At the exit of a laser hardening head, this block holds the last lens and, below it, a drawer with the protective window.

Datum: beam axis and the head's lower face; z runs down.
- Beam passage: 44 mm.
- Lens: 50 mm across, 2 mm thick at the edge, flat side down, with a flat 23 mm in front of the axis that sets its angle. A 2 mm O-ring presses on it from above.
- Drawer: 55.8 mm wide, 11.8 mm thick, pulled out to the front; an O-ring in its upper face. Its rear end, with 7 mm corners, lies 30.9 mm behind the axis; its front plate rests on the block's front face, 38 mm ahead of the axis. Two M3 screws hold it from behind, at x = ±18 mm, z = 18 mm.
- A nose block hangs below on four M4 screws into the head, at (±33, ±22).
- Head pins: 3 mm, at (0, ±31).
- The nose block's upper face lies at z = 24 mm. Room: 50 mm to the rear, 40 mm to the sides, 38 mm to the front.
- Smoke and spatter below. 300 a year.

Lens and drawer need separate seats, so that a window change never touches the lens. The lens seat is sunk 3.75 mm from above: 2 mm for the lens's edge and 1.75 mm for the 2 mm O-ring, which is squeezed when the block is screwed up. A raised land in the seat meets the lens's flat and stops it from turning.

The drawer's slot is 56 by 12 mm, open at the front and below, where the nose block closes it. That leaves 0.1 mm of play on each side. A 0.8 mm chamfer at the slot's mouth lets the drawer's O-ring slide in. Further in, the ring also crosses the beam passage and rises up to 0.35 mm into it, where a sharp edge in the slot's ceiling could cut it at every window change. So this edge has a 0.8 mm chamfer too; at 45.6 mm across, it stays inside the ring's 47 mm bore. Between lens seat and slot remain 8.25 mm of metal.

The four long screws pass outside the slot, with 2.75 mm of wall. The block is milled from 6061, 76 mm wide and 24 mm high.

The model, in FreeCAD:

```python
"""Window block."""

import FreeCAD as App
import Part
from FreeCAD import Vector


def corners(x, y):
    return [(x, y), (-x, y), (-x, -y), (x, -y)]


LEAD_IN = 0.5
CLEARANCE = {3: 3.4, 4: 4.5, 5: 5.5, 6: 6.6, 8: 9, 10: 11, 12: 13.5, 16: 18}
BEAM_D = 44
LENS_D = 50
LINE_LENS_Z = 3.75
LENS_FLAT, LENS_FLAT_H = 23, 2  # a flat on the lens and a land in its seat set the lens's angle
EXIT_W = 76
EXIT_BACK = -49
WINDOW_BLOCK_H = 24
NOSE_SCREWS = corners(33, 22)
NOSE_SCREW_D = 4
EXIT_DOWELS = [(0, -31), (0, 31)]
DOWEL_D, DOWEL_LENGTH = 3, 8
DRAWER_W = 56
DRAWER_T = 12
DRAWER_BACK = -31
DRAWER_PLAY = 0.1
DRAWER_LEAD = 0.8  # lets the window's ring slide in at the slot's mouth and across the beam passage
DRAWER_SCREWS = [-18, 18]  # from behind
DRAWER_SCREW_D = 3


def upright(shape, y_max):
    """The vertical edges of a shape up to that y."""
    return [e for e in shape.Edges if e.BoundBox.ZLength > 1 and e.CenterOfMass.y < y_max]


def seat(d, floor, mouth, lead=LEAD_IN):
    """A bore with a lead-in at its mouth."""
    way = Vector(0, 0, mouth - floor)
    bore = Part.makeCylinder(d / 2, abs(mouth - floor), Vector(0, 0, floor), way)
    return bore.fuse(Part.makeCone(d / 2 + lead, d / 2, lead, Vector(0, 0, mouth), way * -1))


half = EXIT_W / 2
block = Part.makeBox(EXIT_W, half - EXIT_BACK, WINDOW_BLOCK_H, Vector(-half, EXIT_BACK, 0))
block = block.makeFillet(1, upright(block, half + 1))

floor = WINDOW_BLOCK_H - DRAWER_T
drawer = Part.makeBox(DRAWER_W, half - DRAWER_BACK, DRAWER_T, Vector(-DRAWER_W / 2, DRAWER_BACK, floor))
drawer = drawer.makeFillet(6, upright(drawer, 0))
block = block.cut(drawer)

x0 = 1 - DRAWER_W / 2
lead = Part.Face(Part.makePolygon([
    Vector(x0, half, floor - DRAWER_LEAD),
    Vector(x0, half, floor),
    Vector(x0, half - DRAWER_LEAD, floor),
    Vector(x0, half, floor - DRAWER_LEAD),
])).extrude(Vector(DRAWER_W - 2, 0, 0))
block = block.cut(lead)

block = block.cut(seat(BEAM_D, 0, floor, DRAWER_LEAD))
block = block.cut(seat(LENS_D, LINE_LENS_Z, 0))
land = Part.makeBox(LENS_D / 2, LENS_D / 2 + 1 - LENS_FLAT, LENS_FLAT_H,
                    Vector(-LENS_D / 4, LENS_FLAT, LINE_LENS_Z - LENS_FLAT_H))
block = block.fuse(land).removeSplitter()

for x, y in NOSE_SCREWS:
    block = block.cut(Part.makeCylinder(CLEARANCE[NOSE_SCREW_D] / 2, WINDOW_BLOCK_H, Vector(x, y, 0)))

face = DRAWER_BACK + DRAWER_PLAY
for x in DRAWER_SCREWS:
    block = block.cut(Part.makeCylinder(CLEARANCE[DRAWER_SCREW_D] / 2, face - EXIT_BACK,
                                        Vector(x, EXIT_BACK, floor + DRAWER_T / 2), Vector(0, 1, 0)))

# Reamed holes, a millimetre deeper than the dowels reach
deep = DOWEL_LENGTH / 2 + 1
for x, y in EXIT_DOWELS:
    block = block.cut(Part.makeCylinder(DOWEL_D / 2, 2 * deep, Vector(x, y, -deep)))

result = block.removeSplitter()
Part.show(result)
```
